A steel leaf spring locks a server power supply in its bay. Its front end sticks out of the panel as a thin tongue, too sharp for a thumb. This part gives the thumb a surface to push sideways, to the right, and marks the release point by its colour.

Datum: middle of the tongue's root, 6 mm in front of the panel.
- Tongue: 0.8 mm thick, 10 mm high, 9 mm long, pointing forward.
- A round peg on its left face, 3 mm across and 0.4 mm high, 4.5 mm from the root.
- The bay's left wall plane lies about 2.6 mm to the left; nothing may pass it.
- Reach forward: 39 mm at most.
- Thumb force up to 50 N; flame-retardant to V-0.
- Fitted by hand without tools, and must stay on in use.
- 300,000 a year.

The part must snap on and stand out by colour, so it is moulded in orange PC-ABS V0, with no painting.

It is 23 mm long and 17 mm high, about a thumb's width. At 4.4 mm thick it reaches 2.2 mm to the left of the tongue's middle, inside the 2.6 mm allowed.

A slot 1.05 mm wide takes the tongue with 0.25 mm of play, which its draft narrows to about 0.1 mm at the bottom. Its mouth flares so that the peg can enter; the peg then snaps into a 3.3 mm window in the left wall. Behind the flare the slot leaves walls of 1.4 to 1.8 mm.

Past the tongue the body would be a solid 4.4 mm. Three thumb grooves cut to half its thickness on the left, and a 0.3 mm dish on the right, bring it down to about 1.9 mm there, close to the walls beside the slot. The faces have 1° of draft and their edges are rounded by 1 mm.

CAD program (FreeCAD, mm):

```python
"""Latch grip. About the middle of its mouth."""

import math

import FreeCAD as App
import Part
from FreeCAD import Vector

draft = 1
leaf_t = 0.8
tongue_l = 9
tongue_h = 10
peg_d = 3
grip_l = 23
grip_h = 17
grip_t = 4.4

ORIGIN = Vector(0, 0, 0)
X = Vector(1, 0, 0)
Y = Vector(0, 1, 0)
Z = Vector(0, 0, 1)


def inset(depth, taper):
    return depth * math.tan(math.radians(taper))


def tapered_slot(length, width, depth, taper, fillet=0):
    """Round-ended block, long in Y, that narrows from x = 0 to x = depth.

    The fillet runs round its narrow face.
    """
    r1 = width / 2
    r2 = r1 - inset(depth, taper)
    half = (length - width) / 2

    # half of the cross-section, from the middle out to the side
    start = Vector(0, half, 0)
    foot = Vector(r1, half, 0)
    top = Vector(0, half, depth)
    if fillet:
        a = math.radians(taper)
        m = (a + math.pi / 2) / 2
        cx = r2 - fillet * math.tan(math.pi / 4 - a / 2)
        cz = depth - fillet
        side_end = Vector(cx + fillet * math.cos(a), half, cz + fillet * math.sin(a))
        arc_mid = Vector(cx + fillet * math.cos(m), half, cz + fillet * math.sin(m))
        top_end = Vector(cx, half, depth)
        profile = Part.Wire([
            Part.LineSegment(start, foot).toShape(),
            Part.LineSegment(foot, side_end).toShape(),
            Part.Arc(side_end, arc_mid, top_end).toShape(),
            Part.LineSegment(top_end, top).toShape(),
            Part.LineSegment(top, start).toShape(),
        ])
    else:
        profile = Part.makePolygon([start, foot, Vector(r2, half, depth), top, start])

    face = Part.Face(profile)
    side = face.extrude(Vector(0, -2 * half, 0))
    end = face.revolve(start, Z, 180)
    block = side.multiFuse([
        end,
        side.rotated(ORIGIN, Z, 180),
        end.rotated(ORIGIN, Z, 180),
    ]).removeSplitter()
    return block.rotated(ORIGIN, Y, 90)


def tapered_pocket(width, height, depth, taper):
    """Rectangular block that narrows from y = 0 to y = -depth."""
    x, z = width / 2, height / 2
    d = inset(depth, taper)
    return Part.makeWedge(
        -x + d, -depth, -z + d, -z, -x,
        x - d, 0, z - d, z, x,
    )


def grip_slot():
    # For the leaf's tongue, with a lead-in for its peg
    slot = tapered_pocket(leaf_t + 0.25, tongue_h + 0.3, tongue_l + 0.3, draft / 2)
    lead_in = tapered_pocket(leaf_t + 1.2, tongue_h + 1.2, 1.2, 25)
    return slot.fuse(lead_in)


half_grip = tapered_slot(2 * grip_l, grip_h, grip_t / 2, draft, fillet=1)
grip = half_grip.fuse(half_grip.rotated(ORIGIN, Y, 180)).removeSplitter()
grip = grip.cut(
    Part.makeBox(2 * grip_h, 2 * grip_l, 2 * grip_h, Vector(-grip_h, 0, -grip_h))
)
grip = grip.cut(grip_slot())

# window for the peg and grooves for the thumb
window_r = peg_d / 2 + 0.15
window = Part.makeCone(
    window_r,
    window_r - inset(grip_t / 2, draft),
    grip_t / 2,
    Vector(-grip_t / 2, -tongue_l / 2, 0),
    X,
)
grip = grip.cut(window)
for k, long in enumerate((13, 12.5, 8.5)):
    groove = tapered_slot(long, 1.9, grip_t / 2, draft, fillet=0.5)
    groove = groove.rotated(ORIGIN, X, 90)
    groove.translate(Vector(-grip_t / 2, -tongue_l - 3 - 3.4 * k, 0))
    grip = grip.cut(groove)

# shallow dish
dish = tapered_slot(grip_l - 7, grip_h - 7, 0.3, 60).rotated(ORIGIN, Z, 180)
dish.translate(Vector(grip_t / 2, -grip_l / 2 - 0.5, 0))
result = grip.cut(dish)
Part.show(result)
```
